Inside each leg of the stacker a 5 mm sensor lead has to get past a turning wheel. Please design what keeps them apart, and gives the lead something to be tied to.

From the wheel's axle: the tyre is 230 in diameter and 70 wide. The leg's side walls are 74 apart. Its roof is 160 up, and starts to rise 330 ahead of the axle. The end wall's inner face is 225 behind, and the lead leaves through it 7 above axle height. The lead comes down into the leg about 400 ahead.

The tyre may throw up grit and small debris. The guard carries no other load. Quantity: 60 a year.

I want a continuous roof over the tyre that also serves as the lead's shelf. A 3 mm S235 strip, laser cut, folded twice and welded between the leg's walls, does both.

It is 74 wide, so no gap is left for debris at its edges. Its underside runs 130 above the axle, 15 over the tyre, starting 420 ahead where the lead arrives. That leaves 27 under the leg's roof for a 5 mm lead.

Behind the wheel it slopes down at 45° and then drops vertically, 25 behind the tyre, to 23 below the axle. Two 45° folds turn the lead more gently than one square corner would. The vertical part covers the height at which the lead leaves.

Three pairs of 4 × 10 slots take cable ties: two pairs on top and one on the back, just above the exit.

CAD program (CadQuery, mm):

```python
"""Wheel guard. x = 0 is the middle of the leg, y runs back from the vehicle's nose and z up from the floor: the wheel's axle is at y = 1920, z = 115."""

import math
import cadquery as cq


def tan(degrees):
    return math.tan(math.radians(degrees))


HALF = 920
SIDE_T = 8
LEG_IN = 830
LOAD_Y = 1920
LOAD_D = 230
WHEEL_GUARD_T, WHEEL_GUARD_Z, WHEEL_GUARD_FRONT, WHEEL_GUARD_BACK, WHEEL_GUARD_SLANT = 3, LOAD_D + 15, 1500, LOAD_Y + LOAD_D / 2 + 25, 65
TIP_Z = 72
TIP_WAY_Z = TIP_Z + 50


def wheel_guard_line(off=0):
    """The guard's underside, or a line so far over it."""
    back, top, slant = WHEEL_GUARD_BACK + off, WHEEL_GUARD_Z + off, WHEEL_GUARD_SLANT + off * (1 - tan(22.5))
    return [(WHEEL_GUARD_FRONT, top), (back - slant, top), (back, top - slant), (back, TIP_WAY_Z - 30)]


half, t = (HALF - LEG_IN) / 2 - SIDE_T, WHEEL_GUARD_T

guard = (
    cq.Workplane("YZ")
    .polyline(wheel_guard_line() + wheel_guard_line(t)[::-1])
    .close()
    .extrude(half, both=True)
)
for off, r in ((0, t), (t, 2 * t)):
    for y, z in wheel_guard_line(off)[1:3]:
        guard = guard.edges(cq.selectors.NearestToPointSelector((0, y, z))).fillet(r)

top_windows = (
    cq.Workplane("XY", origin=(0, 0, WHEEL_GUARD_Z))
    .pushPoints([(u, y) for u in (-8, 8) for y in (WHEEL_GUARD_FRONT + 80, LOAD_Y - LOAD_D / 2 - 20)])
    .rect(4, 10)
    .extrude(t)
    .edges("|Z")
    .fillet(1)
)
back_windows = (
    cq.Workplane("XZ", origin=(0, WHEEL_GUARD_BACK + t, 0))
    .pushPoints([(u, TIP_WAY_Z + 30) for u in (-8, 8)])
    .rect(4, 10)
    .extrude(t)
    .edges("|Y")
    .fillet(1)
)

result = guard.cut(top_windows).cut(back_windows)
```
